Behind this removable cover lie the hand releases for a field robot's brakes, reached through an opening in its sloping nose. The opening is a hexagon. Measured across from the centreline and down the slope, its corners are at ±265, 66; ±307, 133; and ±238, 262. Six M6 pillars end 17 mm above the nose, at ±273, 51; ±324, 133; and ±247, 277. Their M6 x 12 cap screws each have an O-ring under the head. A foam frame 4 mm thick and 12 mm wide surrounds the opening, with its outer edge 37 mm outside it, and seals at 25 to 35% squeeze. A cable grommet begins 302 mm down the slope. Rain and hose water must stay out (IP65), and the cover is often taken off by hand. Ten are needed a year.

Six pillars and a foam frame call for a shallow lid that stops on the pillars and presses the foam with its rim. I laser-cut it from 2 mm 5052 and fold all six sides down.

The top's outer face stands 19 mm above the nose, so its underside rests on the pillars at 17. The rim ends 2.8 mm above the nose and squeezes the 4 mm foam by 30%, however hard the screws are tightened. The rim runs 36 mm outside the opening, 1 mm inside the foam's outer edge. The lid is then 696 mm wide and ends 298 mm down the slope, clear of the grommet.

The turned-down rim also stiffens the sheet between screws, which stand up to 547 mm apart. The folds meet in mitred corners with a narrow seam, which is TIG-welded and dressed, since an open corner would let hose water in over the foam. The six holes are 6.6 mm. They lie inside the foam frame, where a plain screw would let water through, so the O-rings under the screw heads must seal them.

The part in CadQuery (millimetres):

```python
"""Nose cover."""

from math import cos, pi, sin, sqrt, tan
import cadquery as cq

CLEAR = {3: 3.4, 4: 4.5, 5: 5.5, 6: 6.6, 8: 9, 10: 11, 12: 13.5}  # clearance holes
BEND_R = {2: 2, 3: 4, 5: 6.5}  # inner bend radius for each thickness
LID_T = 2
LID_SEAM = 0.35
SLOPE_COVER_H = 19
NOSE_COVER = [(-285, 30), (285, 30), (348, 132), (260, 298), (-260, 298), (-348, 132)]  # across, down the nose
SCREW_INSET = 21
RIM_Z = 2.8


def sides_of(points):
    return list(zip(points, [*points[1:], points[0]]))


def corner_turns(points):
    """The angle in radians by which an outline turns at each corner."""
    ways = [cq.Vector(b) - cq.Vector(a) for a, b in sides_of(points)]
    return [ways[k - 1].getAngle(way) for k, way in enumerate(ways)]


def inset(points, by):
    """A convex, anticlockwise outline, drawn in all round."""
    ways = [(cq.Vector(b) - cq.Vector(a)).normalized() for a, b in sides_of(points)]
    corners = [cq.Vector(p) + (cq.Vector(-way.y, way.x) + way * tan(turn / 2)) * by for p, way, turn in zip(points, ways, corner_turns(points))]
    return [(c.x, c.y) for c in corners]


def mitre(plane, start, end, wing, t):
    """The cutter that tapers one end of a rim's bend from the corner of the flat to the full wing, so that it closes on its neighbour."""
    sections = []
    for share in (-0.25, 0, 0.25, 0.5, 0.75, 1, 1.25):
        angle = share * pi / 2
        corners = [
            plane.toWorldCoords((r * sin(angle), r * cos(angle), start + end * run))
            for r, run in ((1, share * wing), (3 * t + 2, share * wing), (3 * t + 2, wing + 1), (1, wing + 1))
        ]
        sections.append(cq.Wire.makePolygon(corners, close=True))
    return cq.Workplane(obj=cq.Solid.makeLoft(sections))


def rim(a, b, wing_a, wing_b, z, deep, t):
    """The bend and flange beyond the edge a to b of the flat, with the bend's axis at height z."""
    a, b = cq.Vector(a), cq.Vector(b)
    length, along = (b - a).Length, (b - a).normalized()
    plane = cq.Plane(origin=(b.x, b.y, z), xDir=(along.y, -along.x, 0), normal=(-along.x, -along.y, 0))
    r, outer = BEND_R[t], BEND_R[t] + t
    side = (
        cq.Workplane(plane)
        .workplane(offset=-wing_b)
        .moveTo(0, r)
        .threePointArc((r / sqrt(2), r / sqrt(2)), (r, 0))
        .lineTo(r, -deep)
        .lineTo(outer, -deep)
        .lineTo(outer, 0)
        .threePointArc((outer / sqrt(2), outer / sqrt(2)), (0, outer))
        .close()
        .extrude(length + wing_a + wing_b)
    )
    # a lid's corners close to a seam, which is TIG-welded and dressed; the bead is not drawn
    return side.cut(mitre(plane, length, 1, wing_a, t)).cut(mitre(plane, 0, -1, wing_b, t))


def lid(outline, height, t=LID_T):
    """A sheet with a flange on every side, whose rim presses into its gasket."""
    setback = BEND_R[t] + t  # from the start of a bend to the sharp outer corner
    flat, deep = inset(outline, setback), height - setback - RIM_Z
    body = cq.Workplane("XY", origin=(0, 0, height - t)).polyline(flat).close().extrude(t)
    wings = [BEND_R[t] * tan(turn / 2) - LID_SEAM for turn in corner_turns(flat)]
    for (a, b), (wing_a, wing_b) in zip(sides_of(flat), sides_of(wings)):
        body = body.union(rim(a, b, wing_a, wing_b, height - setback, deep, t))
    return body


NOSE_SCREWS = inset(NOSE_COVER, SCREW_INSET)

cover = (
    lid(NOSE_COVER, SLOPE_COVER_H)
    .faces(">Z")
    .workplane(origin=(0, 0, 0))
    .pushPoints(NOSE_SCREWS)
    .hole(CLEAR[6])
)

result = cover
```
